An outboard electric motor hangs behind each hull of the boat on two plywood cheeks. I need the piece that ties those cheeks to the transom.

Datum: deck level, on the hull's centreline. The cheeks are 18 thick, centred 91 to each side, and run from deck level down to 145. They butt against your part from behind. The transom has four M8 threads, 50 to each side, at 60 and 130 down; bolts go in from behind, between the cheeks. The transom's flat ends 126 to each side at deck level and 114 at 170 down; beyond that its edges are rounded.

The motor pushes forward with 220 N at 430 below deck. It weighs 9 kg, about 350 behind the transom. The place is always wet. The cheeks and your part are put together on the bench and go onto the hull in one piece. Four a year.

Thrust and weight both try to pull the top of the mount off the transom. With a plate 170 high the thrust acts 260 below its lower edge, so the moment is 220 × 0.26 + 88 × 0.35 = 88 N m. Carried by the two upper bolts alone, 110 above that edge, this is 400 N each. Under an M8 washer that is about 3 MPa, which plywood takes.

So I use 18 mm marine plywood, 260 × 170, routed and painted. It reaches 30 beyond the cheeks on each side to spread the push. At the lower edge only 14 of that bears on the transom's flat, and the rest stands over the rounded edge. The push there is 800 + 220 = 1020 N, and half of it comes through each cheek. On a patch 46 wide, the cheek's 18 and 14 to each side of it, and only 10 high, 510 N is about 1.1 MPa, so this is enough.

Four 9 mm holes take the bolts. Each cheek is glued and held by three 4 mm wood screws, at 20, 72 and 125 down. They go in from the hull side and are countersunk, because that face must lie flat on the transom. A 50 mm screw then has 32 mm in the cheek's edge.

CAD program (CadQuery, mm):

```python
"""Transom plate. The origin is the middle of its aft face, 85 below deck level; y runs up, and z forward to the face on the transom."""

import cadquery as cq

BOTH = (-1, 1)
CLEAR = {2: 2.4, 3: 3.4, 4: 4.5, 5: 5.5, 6: 6.6, 8: 9}  # clearance holes
PAD_PLY = 18
TRANSOM_PLATE = (260, 170)
TRANSOM_BOLTS = [(y, z) for y in (-50, 50) for z in (-60, -130)]
CHEEK_Y = 91
CHEEK_SCREW_Z = (-20, -72, -125)


def panel(size, thickness, radius=0, holes=()):
    """A rectangular board on z = 0 with through holes (x, y, diameter)."""
    board = cq.Workplane("XY").box(*size, thickness, centered=(True, True, False))
    if radius:
        board = board.edges("|Z").fillet(radius)
    for x, y, d in holes:
        board = board.faces(">Z").workplane(origin=(0, 0, 0)).moveTo(x, y).hole(d)
    return board


CHEEK_SCREWS = [(side * CHEEK_Y, z) for side in BOTH for z in CHEEK_SCREW_Z]
WOOD_HEAD = 8


def screwed_to_cheeks(size, thickness, top, holes=()):
    """A board whose upper edge lies at top above the deck, countersunk for the screws into the cheeks."""
    middle = top - size[1] / 2
    return (
        panel(size, thickness, 6, [(y, z - middle, d) for y, z, d in holes])
        .faces(">Z")
        .workplane(origin=(0, 0, 0))
        .pushPoints([(y, z - middle) for y, z in CHEEK_SCREWS])
        .cskHole(CLEAR[4], WOOD_HEAD, 90)
    )


def make_transom_plate():
    return screwed_to_cheeks(TRANSOM_PLATE, PAD_PLY, 0, [(y, z, CLEAR[8]) for y, z in TRANSOM_BOLTS])


result = make_transom_plate()
```
